- Holds the suction filter of an orchard sprayer out to one side, where the bowl can be unscrewed for cleaning.
- Datum: the centre of the end of a horizontal 50 mm square steel tube, whose corners have a radius of 6 mm. The part may use the tube's flat front face.
- The filter has two M6 threads, 15 mm deep, in a flat upright face parallel to the tube's front. They lie 159.2 mm beyond the tube's end and 46.7 mm up, and 163.6 mm beyond and 74.3 mm up. The filter can shift fore and aft to suit.
- From 24 mm below the lower thread, the filter's ring bulges 12 mm past its mounting face.
- Load: a hand or branch pushing the filter fore or aft with 100 N, about 193 mm beyond the tube's end.
- Wet, with chemicals. 500 a year.

Both mounting faces are parallel, so a flat plate can join them without a bend. I laser cut it from 7.94 mm S235 and weld it to the tube's front.

The push across the plate decides the thickness. At the tube's end it makes 100 × 0.193 = 19 N·m on a section 38 mm high, or about 48 MPa. In 3 mm sheet the same push would give over 300 MPa and bend it for good.

The foot laps the tube by 60 mm. At 38 mm high it just covers the flat between the tube's rounded corners, which leave a groove for the weld. From there the arm climbs outward to the filter and ends 12 mm below the lower screw, so it stays 12 mm above the bulging ring.

Two 6.6 mm holes take M6 × 20 bolts, which reach 12 mm into the filter.

The part in CadQuery (millimetres):

```python
"""Filter bracket. x and y start at the centre of the tube's end: x runs inward along the tube, y up. The filter's face lies at z = 0, the tube's front at z = T8."""

import cadquery as cq

T3 = 3.04
T8 = 7.94
CLEAR = {3: 3.4, 5: 5.5, 6: 6.6, 8: 9, 10: 11, 12: 13.5, 16: 17.5}
PLATE_Y = 280
SUB_TUBE = (50, 50, 3)
SUB_HALF = 400
SUB_LOW = 365
SUB = SUB_TUBE[0]
SUB_Y = PLATE_Y + T3
ARM_Y = SUB_Y + SUB
FILTER_TILT, FILTER_LUG, FILTER_BOLTS = -9, 47, [(38, 24), (38, 52)]
FILTER = (-593, ARM_Y + T8 + FILTER_LUG, 382)

FILTER_AT = cq.Location(FILTER, (0, 1, 0), FILTER_TILT)
FILTER_SCREWS = [(FILTER_AT * cq.Location((u, 0, v))).toTuple()[0] for u, v in FILTER_BOLTS]

eyes = [(px + SUB_HALF, pz - SUB_LOW) for px, _, pz in FILTER_SCREWS]
(x, low), high = eyes[0], eyes[1][1]
bracket = (
    cq.Workplane("XY")
    .polyline([(60, -19), (60, 19), (-20, 19), (x + 30, high + 12), (x - 16, high + 12), (x - 12, low - 12), (x + 30, low - 12), (-30, -19)])
    .close()
    .extrude(T8)
    .edges("|Z")
    .fillet(5)
    .faces(">Z")
    .workplane(origin=(0, 0, T8))
    .pushPoints(eyes)
    .hole(CLEAR[6])
)

result = bracket
```
